Design the joint between a drone's landing leg and the bar that stops the legs from spreading. The leg is a 28 mm tube that passes straight through. The bar is a 16 mm tube that arrives square to it and ends 18 mm from the leg's axis.

An M4 bolt crosses the leg where the two axes meet, and a second crosses the bar 31 mm out; both are square to the plane of the tubes. In a hard landing the bar pulls or pushes with up to 300 N. Mud, pesticide and daily washing are normal. The yearly need is 2,000, four to a machine.

At 2,000 a year a moulded fitting beats welding or milling, and PA6-GF30 doesn't corrode against the tubes. Slides form the leg's bore from both ends and the bar's socket from the third side. Each bore is 0.3 mm over its tube and opens by 0.6° a side so that the slides draw.

Walls are 2.5 to 2.8 mm, to cool evenly. A wall stays between the socket and the leg's bore, so the bar has a floor to stop against. The socket reaches 43 mm from the leg's axis and holds about 25 mm of bar.

Raised 9 mm pads give the bolts flat seats. At the bar's bolt, 300 N over two 3.1 mm walls and a 4 mm bolt is 12 MPa, which is low for this nylon. Inside corners where the branch meets the body have a 1.4 mm radius, since glass-filled nylon cracks from sharp ones.

The model, in FreeCAD:

```python
"""Leg tee."""

import math
import FreeCAD as App
import Part
from FreeCAD import Vector

CLEAR = {3: 3.4, 4: 4.5, 5: 5.5, 6: 6.6}  # ISO 273 clearance holes
LEG_D = 28
BAR_D = 16
TEE_WALL, TEE_PLAY, TEE_PAD = 2.8, 0.3, 9
TEE_BLEND, TEE_KNEE = 1.4, 2  # the radius of a tee's inside corners, and where its socket begins to narrow, over its floor
LEG_TEE = (LEG_D, 34, BAR_D, 43, 31)
X = Vector(1, 0, 0)
Y = Vector(0, 1, 0)
Z = Vector(0, 0, 1)


def tan(degrees):
    return math.tan(math.radians(degrees))


def turned(profile):
    """The solid of a profile of (radius, length) points, about x."""
    points = [Vector(h, r, 0) for r, h in profile]
    return Part.Face(Part.makePolygon(points + points[:1])).revolve(Vector(0, 0, 0), X, 360)


def tee_floor(tee):
    """The floor of a tee's socket, from the axis of the tube that runs through."""
    return tee[0] / 2 + TEE_PLAY / 2 + TEE_WALL


def tee_seat(d):
    """The height of the bolt pads over the axis of a tube of that size."""
    return d / 2 + TEE_PLAY / 2 + TEE_WALL + (1.2 if d == LEG_D else 0.4)


def tee_bores(sizes):
    """The two halves of the bore that runs through, and the blind one, whose floor follows the wall of the first."""
    run, length, stub, reach, _ = sizes
    bore, floor = run + TEE_PLAY, tee_floor(sizes)
    mouth = bore + length * tan(0.6)
    runs = [Part.makeCone(bore / 2, mouth / 2, length / 2, Vector(0, 0, 0), way) for way in (Y, -Y)]
    seat, knee = (stub + TEE_PLAY) / 2, floor + TEE_KNEE
    socket = turned([(0, 1), (seat - 0.5, 1), (seat, knee), (seat + (reach - knee) * tan(0.6), reach), (0, reach)])
    socket = socket.cut(Part.makeCylinder(floor, 2 * length, Vector(0, -length, 0), Y))
    rim = [e for f in socket.Faces if isinstance(f.Surface, Part.Cylinder) for e in f.Edges]
    return [*runs, socket.makeFillet(TEE_BLEND, rim)]


sizes = LEG_TEE

run, length, stub, reach, bolt = sizes
run_d, stub_d, floor = run + TEE_PLAY + 2 * TEE_WALL, stub + TEE_PLAY + 2 * TEE_WALL, tee_floor(sizes)

body = Part.makeCylinder(run_d / 2, length, Vector(0, -length / 2, 0), Y)
body = body.fuse(turned([(0, 0), (stub_d / 2, 0), (stub_d / 2, reach), (0, reach)])).removeSplitter()
# the seam where the stub meets the run
seam = [e for e in body.Edges if floor / 2 < e.CenterOfMass.x < floor]
body = body.makeFillet(TEE_BLEND, seam)

pads = [
    Part.makeCone(TEE_PAD / 2 + 1, TEE_PAD / 2, tee_seat(d), Vector(x, 0, 0), way)
    for x, d in ((0, run), (bolt, stub))
    for way in (Z, -Z)
]
body = body.multiFuse(pads).removeSplitter()

for bore in tee_bores(sizes):
    body = body.cut(bore)
for x in (0, bolt):
    body = body.cut(Part.makeCylinder(CLEAR[4] / 2, 2 * run_d, Vector(x, 0, -run_d), Z))

result = body.removeSplitter()
Part.show(result)
```
